- Holds the moving end of a cable conduit on a carriage that runs up and down a column.
- Datum: carriage's front face y = 0, rearward positive; the head's turning axis x = z = 0.
- Carriage: M5 threads at x = −58, z = −28 and 12; left edge at x = −69.
- Column: its side stands still at x = −74. A box on it fills y = 111 to 147.
- Conduit: 26 mm, hangs from a loop above; its M20 gland points up at x = −104, y = 21, between z = 30 and 45.
- A turning plate passes at y = −14.
- Round the turning axis a fixed nose, 86 mm across, stands 10 mm proud of the carriage's front face.
- Motion: 1,250 mm at 250 mm/s. Allow 50 N for a snag.
- Wet mortar falls on it.
- 200 a year.

The gland sits round the corner from the screws and faces up, so the arm is a strip with two folds. I use 3 mm 5052, lasered, folded and coated.

The first leaf lies on the carriage; with its screw heads it stands 5.75 mm proud, which leaves 8 mm to the turning plate. The second runs back beside the column with 7 mm between them, and ends at y = 45, 66 mm short of the box. From its upper edge a 34 mm wide tab folds outward as a shelf for the gland, its top at z = 37, with a 20.4 mm hole.

A snag of 50 N acts 20 mm outside the fold: 1,000 / 51 = 20 MPa. Stiffness is no worry either at this length.

Two M5 screws, 40 mm apart, stop the arm from turning when the conduit pulls.

The second leaf stops 6 mm behind the shelf, as any more of it would carry nothing. Run on to y = 107, it would pass the box at 250 mm/s with a gap of 4 mm, which can shear a finger or jam on set mortar.

CAD program (CadQuery, mm):

```python
"""Conduit arm. The carriage's front face lies at y = 76 here, not at 0; x and z are as in the brief."""

import cadquery as cq

CLEAR = {3: 3.4, 4: 4.5, 5: 5.5, 6: 6.6, 8: 9, 10: 11}  # ISO 273 medium
COL_X = 74
LOOP_X = -104
LOOP_Y = 97
CARRIAGE_Y = 76
ARM_Z = (-41, 25)
ARM_SCREWS = [(-58, z) for z in (-28, 12)]
ARM_T = 3

ARM_TOP = ARM_Z[1] + 9
BEND = ARM_T  # inside radius
SKIN = BEND + ARM_T  # outside radius

y, x = CARRIAGE_Y - ARM_T, -COL_X - 10

# The plate on the carriage and the side wall, bent from one strip
arm = (
    cq.Workplane("XY", origin=(0, 0, ARM_Z[0]))
    .moveTo(-47, y)
    .lineTo(x + SKIN, y)
    .tangentArcPoint((x, y + SKIN), relative=False)
    .lineTo(x, y + 48)  # ends well short of the column's box
    .lineTo(x + ARM_T, y + 48)
    .lineTo(x + ARM_T, y + SKIN)
    .tangentArcPoint((x + SKIN, y + ARM_T), relative=False)
    .lineTo(-47, y + ARM_T)
    .close()
    .extrude(ARM_Z[1] - ARM_Z[0])
    .edges("(|Y and >X) or (|X and >Y)")
    .fillet(5)
)

# The shelf for the conduit, bent outwards from the top of the side wall
shelf = (
    cq.Workplane("XZ", origin=(0, y + 42, 0))
    .moveTo(x + ARM_T, ARM_Z[1])
    .lineTo(x + ARM_T, ARM_TOP - BEND)
    .tangentArcPoint((x - BEND, ARM_TOP + ARM_T), relative=False)
    .lineTo(x - 36, ARM_TOP + ARM_T)
    .lineTo(x - 36, ARM_TOP)
    .lineTo(x - BEND, ARM_TOP)
    .tangentArcPoint((x, ARM_TOP - BEND), relative=False)
    .lineTo(x, ARM_Z[1])
    .close()
    .extrude(42 - 8)
    .edges("|Z and <X")
    .fillet(5)
)

screw_holes = (
    cq.Workplane("XZ", origin=(0, y, 0))
    .pushPoints(ARM_SCREWS)
    .circle(CLEAR[5] / 2)
    .extrude(-ARM_T)
)
loop_hole = (
    cq.Workplane("XY", origin=(LOOP_X, LOOP_Y, ARM_TOP))
    .circle(20.4 / 2)
    .extrude(ARM_T)
)

result = arm.union(shelf).cut(screw_holes).cut(loop_hole)
```
